An outdoor animatronic figure stands on two steel legs, and this part joins one leg to the base frame. Below it runs an 80 mm square tube, centred under the leg; above it the leg's flat sole is held by four M16 bolts, 140 mm apart along the tube and 160 mm across it. The welded legs can be out of place by up to 3 mm in any direction. In a storm the leg brings a moment of 1.8 kN·m about the horizontal axis square to the tube, together with 4 kN of uplift. Nuts must be reachable from below, beside the tube. Eighty are needed a year.

The part spreads four bolts beyond a narrow tube, so a flat plate welded on top of the tube is enough. It is laser-cut from S235, 200 × 230 mm, with 20 mm corners.

The bolts sit 40 mm outside the tube's sides, which leaves room for the nuts. The worst bolt pulls 1,800 / (2 × 0.14) N plus a quarter of the uplift, about 7.4 kN. Over that 40 mm it bends a strip some 70 mm wide. At 12 mm thickness the stress is 296,000 / 1,680 = 176 MPa; at 10 mm it would be about 254 MPa, above the steel's yield.

The holes are 22 mm wide, so each M16 bolt can move 3 mm any way to meet a leg that welding has pulled out of place. The laser cuts them with the outline, and nothing needs drilling.

CAD program (CadQuery, mm):

```python
"""Foot plate."""

import cadquery as cq

FOOT_PLATE, FOOT_BOLTS, FOOT_HOLE = (200, 230, 12), (140, 160), 22  # the wide holes take up the error of the welded legs

thickness = FOOT_PLATE[2]
corner = 20

result = (
    cq.Workplane("XY")
    .rect(FOOT_PLATE[0], FOOT_PLATE[1])
    .extrude(thickness)
    .edges("|Z")
    .fillet(corner)
    .faces(">Z")
    .workplane(origin=(0, 0, thickness))
    .rarray(*FOOT_BOLTS, 2, 2)
    .hole(FOOT_HOLE)
)
```
